Seal the joints on both sides of a spacer ring in a servomotor's body against dust and splashes, with 10 000 seals a year for 5000 motors. At each joint two flat faces stop 0.8 mm apart, metal to metal; their outline is 140 mm across the flats with eight lobes of 10 mm radius on a 141 mm circle, at 30° and 60° in every quarter, a 132 mm spigot passes through the middle, and four M6 screws in 6.6 mm holes cross the joint on a 143 mm circle at 30°, 120°, 210° and 300°. The housing behind the ring is a casting whose draft brings its face in to 138 mm across the flats, and its screw holes are 10 mm wide there. The joints lie beside the winding and are planned for 130 °C.

At 130 °C NBR would harden early, so the seal is FKM. It is flat and has no moulded section, and a steel-rule die cuts it from 1 mm sheet. The metal stops squeeze it to 0.8 mm, a fifth of its thickness, however hard the screws are tightened.

The main choice is its path. A plain ring round the spigot would leave the screw holes outside the seal. This one follows the lobed outline, outside the screws, so the holes lie in the dry room and need no seals of their own.

The band is 3.2 mm wide. Its outer edge keeps 0.7 mm inside the nominal outline, and its inner edge is 132.2 mm across the flats. That clears the spigot and leaves nearly 1 mm beside each 6.6 mm screw hole. At the face of the housing behind the ring, the seal stands out 0.3 mm at the flats, and the 10 mm holes reach 0.8 mm under it. Beside those holes 2.1 mm of the band is still gripped, which is enough against dust and splashes.

The model, in CadQuery:

```python
"""Ring gasket. One on each side of the ring; it runs outside the long screws."""

from math import cos, hypot, radians, sin
import cadquery as cq

FRAME = 140
HALF = FRAME / 2
LOBE_PCD, LOBE_R, LOBE_ANGLE, LOBE_ROOT = 141, 10, 30, 1.5
TIE_ANGLES = [LOBE_ANGLE + 90 * k for k in range(4)]
COVER_ANGLES = [90 - LOBE_ANGLE + 90 * k for k in range(4)]
LOBE_ANGLES = TIE_ANGLES + COVER_ANGLES
FLAT_W = LOBE_PCD * sin(radians(LOBE_ANGLE))
GASKET_T = 1
REAR_REGISTER_D = 132


def polar(r, angle):
    return r * cos(radians(angle)), r * sin(radians(angle))


def on_circle(diameter, angles):
    return [polar(diameter / 2, a) for a in angles]


def hollow_corners(body, low, high):
    """The upright edges of a body that lie between two radii."""
    return body.edges("|Z").filter(lambda e: low < hypot(e.Center().x, e.Center().y) < high)


def lobed(height, grow=0):
    """The body's section, grown or shrunk all round, as a plate."""
    size = FRAME + 2 * grow
    lobes = (
        cq.Workplane("XY")
        .pushPoints(on_circle(LOBE_PCD, LOBE_ANGLES))
        .circle(LOBE_R + grow)
        .extrude(height)
    )
    body = (
        cq.Workplane("XY")
        .circle(HALF + grow - 0.01)
        .extrude(height)
        .union(cq.Workplane("XY").rect(size, FLAT_W).extrude(height))
        .union(cq.Workplane("XY").rect(FLAT_W, size).extrude(height))
        .union(lobes)
        .intersect(cq.Workplane("XY").rect(size, size).extrude(height))
        .clean()
    )
    return hollow_corners(body, 0, HALF + grow + 0.1).fillet(LOBE_ROOT - grow)


gasket = lobed(GASKET_T, -0.7).cut(lobed(GASKET_T, REAR_REGISTER_D / 2 - HALF + 0.1))

result = gasket
```
